- Supports the free end of a thin steel tube that carries cables through a robot's waist drive.
- Datum: outer face of the drive's rear cap, z into the drive, mm.
- Cap: bore Ø43 through a wall 4.2 thick.
- Tube: Ø40 outside, Ø39 inside, ending at z 0.8. It turns with the robot's body, at most 30 rpm, to and fro.
- The motor shaft's end spins at z 4.8 and must not be touched.
- Behind the cap's wall is an encoder, which the cables' grease must not reach.
- Cables rub over the tube's end and pull sideways with up to 20 N.
- No lubrication in service. 100 a year.

At 30 rpm the tube slides at only π × 0.04 × 0.5 = 0.06 m/s, and 20 N on about 40 × 2.9 mm is under 0.2 MPa. A plain plastic bush runs dry at that for a long time, where a ball bearing would need room and a seal. Acetal turns cleanly and holds its size.

The outside is 0.08 mm over the cap's bore, for a press fit. The press closes the bush by the same amount, so its bore is made Ø40.18 and ends with 0.1 mm of running play. That small gap also keeps grease from the encoder.

A Ø45 collar, 1.5 thick, stops the bush against the cap's outer face. Inside the collar the bore steps down to Ø39, in line with the tube, and hides the tube's sharp end. A gap of 0.8 mm lets the tube's length vary. The mouth is rounded where the cables leave. The inner end stops flush with the cap's wall, 0.6 mm short of the shaft.

The part in build123d (millimetres):

```python
"""Liner bush 32. Bears the liner's far end, hides its edge from the harness, and shuts the encoder's room off from the cables' grease.

z = 0 is the drive's output face here; the cap's outer face, the brief's datum, lies at z = -105.
"""

import math
from dataclasses import dataclass
from build123d import *

LEAD_IN = 0.5
PILOT_PLAY = 0.04
SEAT_PLAY = 0.1


@dataclass(eq=False)
class Actuator:
    """Gear, motor, brake and encoder round one hollow shaft. z = 0 is the output face, and the rest lies below it."""

    size: int
    flange_d: float
    flange_t: float
    body_d: float
    ring_pcd: float
    ring_screw: float
    out_d: float
    out_pcd: float
    out_screw: float
    gear_d: float
    gear_l: float
    wave_l: float
    web_t: float
    shaft_d: float
    liner_d: float
    bearing: tuple  # number, outside, width, and the land between the two
    oil_seal: tuple  # outside and width of the thin-section seal on the shaft
    liner_seal: tuple  # bore, outside and width of that on the liner's sleeve
    snap_ring: tuple  # DIN 5417 light series: groove, thickness, radial width
    preload: int  # on the bearings, N: more than the wave generator's thrust at peak torque
    stator_d: float
    rotor_d: float
    stack_l: float
    brake_l: float
    magnet_d: float  # of the code disc
    small_screw: float
    watts: int
    amps: float
    gear_torque: tuple  # the gear's rated and repeated peak torque, N m
    torque: tuple
    brake_torque: float  # at the motor: three times what weight and payload ask
    pocket_play: float = 2  # round the gear, in the link that it drives
    dowel_angle: float = 180  # in the output

    def __post_init__(self):
        self.bearing_d, self.bearing_w, self.land_w = self.bearing[1:]
        self.seat_z = -(self.gear_l + self.flange_t)
        self.web_z = -(self.gear_l + self.web_t)
        self.hub_z = self.web_z - HUB_PROUD
        self.nose_z = self.hub_z + 2 * self.bearing_w + self.land_w
        self.collar_z = WAVE_Z - self.wave_l
        self.stack_z = self.hub_z - self.stack_l
        self.frame_z = self.stack_z - REAR_WINDING - 2
        self.brake_z = self.frame_z - self.brake_l
        self.rear_z = self.brake_z - CAP_L
        self.hub_d = self.bearing_d + 4
        self.pilot_d = self.out_d - PILOT_PLAY + SEAT_PLAY
        self.pocket_d = self.flange_d + self.pocket_play
        self.code_z = self.brake_z - 2
        self.board_z = self.brake_z - POST_L
        self.tail_z = self.board_z - 0.2
        self.floor_z = self.tail_z - 0.6
        self.flat_z = self.hub_z - 3
        self.hub_bore = self.shaft_d - CENTRING_PLAY - BEARING_PRESS
        self.shaft_bore = self.liner_d + 1
        self.seal_z = (self.hub_z + self.nose_z) / 2
        self.liner_bore = self.liner_d - 2 * LINER_WALL
        self.liner_end = self.rear_z + LINER_END_GAP
        self.liner_flange_d = self.gear_d + 4.5
        self.bush_d = self.liner_d + 2 * BUSH_WALL
        self.sleeve_d, self.wave_bore = self.liner_seal[:2]
        self.flange_ring, self.brim_ring = self.gear_d + 1, self.out_d + 3  # bores of the O-rings
        self.wave_pcd = self.wave_bore + 2 * self.small_screw + 2.5
        self.collar_d = self.wave_pcd + 2 * self.small_screw + 0.5
        self.cap_pcd = (self.body_d + self.stator_d) / 2
        self.lining_d = self.stator_d - 20
        self.lead_r = self.stator_d / 2 - MOTOR_LEAD[0] - 0.3
        self.board_x = self.magnet_d / 2 + SENSOR_GAP - SENSOR_X
        self.dowel = (self.out_screw, 2 * math.ceil(1.2 * self.out_screw))
        self.rim_shows = self.size == 17  # at the wrist, where it is painted
        self.gear_angles = range(30, 360, 30) if self.rim_shows else (90, 270)  # gear to frame


WAVE_Z = -3.5
HUB_PROUD = 6
REAR_WINDING = 3
CAP_L = 11
POST_L = 6
LINER_WALL = 0.5
LINER_END_GAP = 0.8
BUSH_WALL = 1.5
BUSH_PLAY = 0.1
BUSH_PRESS = 0.08
BEARING_PRESS = 0.01
CENTRING_PLAY = 0.01
MOTOR_LEAD = (1.5, 6)
SENSOR_X, SENSOR_GAP = 19.2, 2.2  # the angle sensor's middle, on the board and from the magnet's rim
SIZES = {  # the gears' outsides and bolt circles are those of the catalogue's hat-type units
    17: Actuator(17, flange_d=80, flange_t=5, body_d=60, ring_pcd=74, ring_screw=3, out_d=60, out_pcd=54, out_screw=3,
                 gear_d=43, gear_l=22, wave_l=6, web_t=3, shaft_d=20, liner_d=16, bearing=(6804, 32, 7, 4),
                 oil_seal=(26, 4), liner_seal=(18, 24, 3), snap_ring=(19.2, 1.2, 1.75), preload=100,
                 stator_d=51, rotor_d=36, stack_l=9, brake_l=11, magnet_d=34, small_screw=2,
                 watts=100, amps=0.9, gear_torque=(31, 70), torque=(22, 66), brake_torque=0.5, pocket_play=1, dowel_angle=202.5),
    20: Actuator(20, flange_d=90, flange_t=10, body_d=75, ring_pcd=83, ring_screw=3, out_d=72, out_pcd=62, out_screw=4,
                 gear_d=51, gear_l=27, wave_l=7, web_t=3, shaft_d=25, liner_d=20, bearing=(6805, 37, 7, 5),
                 oil_seal=(32, 4), liner_seal=(22, 28, 4), snap_ring=(24, 1.2, 1.75), preload=120,
                 stator_d=65, rotor_d=47, stack_l=16.5, brake_l=13, magnet_d=44, small_screw=2.5,
                 watts=250, amps=2, gear_torque=(52, 107), torque=(52, 107), brake_torque=1.5),
    25: Actuator(25, flange_d=110, flange_t=9, body_d=92, ring_pcd=102, ring_screw=4, out_d=88, out_pcd=77, out_screw=5,
                 gear_d=63, gear_l=31, wave_l=9, web_t=4, shaft_d=30, liner_d=25, bearing=(6806, 42, 7, 5),
                 oil_seal=(37, 4), liner_seal=(28, 35, 4), snap_ring=(29, 1.5, 2.3), preload=180,
                 stator_d=82, rotor_d=55, stack_l=17, brake_l=14, magnet_d=54, small_screw=2.5,
                 watts=400, amps=2.5, gear_torque=(87, 204), torque=(87, 204), brake_torque=2.5),
    32: Actuator(32, flange_d=142, flange_t=8, body_d=120, ring_pcd=132, ring_screw=5, out_d=114, out_pcd=100, out_screw=6,
                 gear_d=81, gear_l=38, wave_l=11, web_t=5, shaft_d=45, liner_d=40, bearing=(6809, 58, 7, 7),
                 oil_seal=(52, 4), liner_seal=(45, 52, 4), snap_ring=(43.8, 1.5, 2.3), preload=230,
                 stator_d=108, rotor_d=74, stack_l=23, brake_l=17, magnet_d=76, small_screw=3,
                 watts=550, amps=2.9, gear_torque=(137, 333), torque=(137, 333), brake_torque=4),
}


def turned(profile, plane=Plane.XY):
    """A solid of revolution about the plane's z, from (r, z) corners."""
    with BuildPart() as part:
        with BuildSketch(Plane(plane.origin, x_dir=plane.x_dir, z_dir=-plane.y_dir)):
            with BuildLine():
                Polyline(*profile, close=True)
            make_face()
        revolve(axis=Axis(plane.origin, plane.z_dir))
    return part.part


def bell_mouth(a, z, way):
    """The rounded end of the cable way, in a face at z that looks this way along the axis."""
    r = a.liner_bore / 2
    return [(r, z - way * 1.2), (r + 0.35, z - way * 0.35), (r + 1.2, z)]


def bush_outside(a):
    seat_r, collar = (a.bush_d + BUSH_PRESS) / 2, a.bush_d / 2 + 1
    return [(seat_r - 0.3, a.floor_z), (seat_r, a.floor_z - LEAD_IN), (seat_r, a.rear_z), (collar, a.rear_z), (collar, a.rear_z - BUSH_WALL)]


def bush_inside(a):
    r = (a.liner_d + BUSH_PLAY + BUSH_PRESS) / 2  # the press closes the bore to its running play
    return [(r + LEAD_IN, a.floor_z), (r, a.floor_z - LEAD_IN), (r, a.rear_z), (a.liner_bore / 2, a.rear_z), *bell_mouth(a, a.rear_z - BUSH_WALL, -1)]


a = SIZES[32]

with BuildPart() as part:
    add(turned(bush_outside(a) + bush_inside(a)[::-1]))

result = part.part
```
